Each side of a bedside table's drawer case needs a closing piece between two 55 mm square legs that stand 302 mm apart, 6,000 a year. Measured down from the underside of the table top, which rests on it, a kicker (0 to 28 mm) and a drawer runner (down to 208 mm) are fixed along its inner side, with their backs 19 mm in from the legs' outer faces. It must also keep the side from swaying when the loaded table is pushed at the top with up to 220 N, shared by two sides and four feet, the floor being 528 mm below the top's underside, in rooms that go from 35% to 65% humidity.

A board this deep in solid wood would swell and shrink against the legs, so I use 18 mm MDF. It stands 1 mm behind the legs' faces, which puts its inner face at the 19 mm that the runner and kicker need. At 208 mm high it backs both of them fully.

Sway decides the joints. Each foot takes 55 N, 424 mm below the middle of the panel, which makes 23 N·m. Three 8 mm dowels at each end answer it. The outer two are 160 mm apart and carry about 145 N each, or 0.4 N/mm² on the glue, even without help from the shelf frame. The dowels sit in the middle of the thickness, with 5 mm of board on either side.

The panel is sawn to length, bored in a jig and painted. Its long edges are rounded 1.5 mm.

The model, in OpenSCAD:

```openscad
/*
Side panel.

x runs along it from the middle, y inward from its outer face (1 mm behind the legs' faces),
and z up from its lower edge, which lies 208 mm below the underside of the table top.
*/

$fn = 96;

BASE_D = 412;
LEG = 55;
EASE = 1.5;
PANEL_H = 208;
PANEL_T = 18;
DOWEL_D = 8;
DOWEL_DEPTH = 16;
BOTH = [-1, 1];
PANEL_DOWELS = [for (i = [-1, 0, 1]) [PANEL_T / 2, PANEL_H / 2 + 80 * i]];
SIDE_SPAN = BASE_D - 2 * LEG;

length = SIDE_SPAN;
width = PANEL_T;
height = PANEL_H;
ease = EASE;

eps = 0.01;

module panel() {
    rotate([90, 0, 90])
        linear_extrude(height = length, center = true)
            offset(r = ease)
                offset(delta = -ease)
                    square([width, height]);
}

module dowel_holes(s) {
    for (p = PANEL_DOWELS)
        translate([s * length / 2, p[0], p[1]])
            rotate([0, -s * 90, 0])
                translate([0, 0, -eps])
                    cylinder(h = DOWEL_DEPTH + eps, d = DOWEL_D);
}

difference() {
    panel();
    for (s = BOTH)
        dowel_holes(s);
}
```
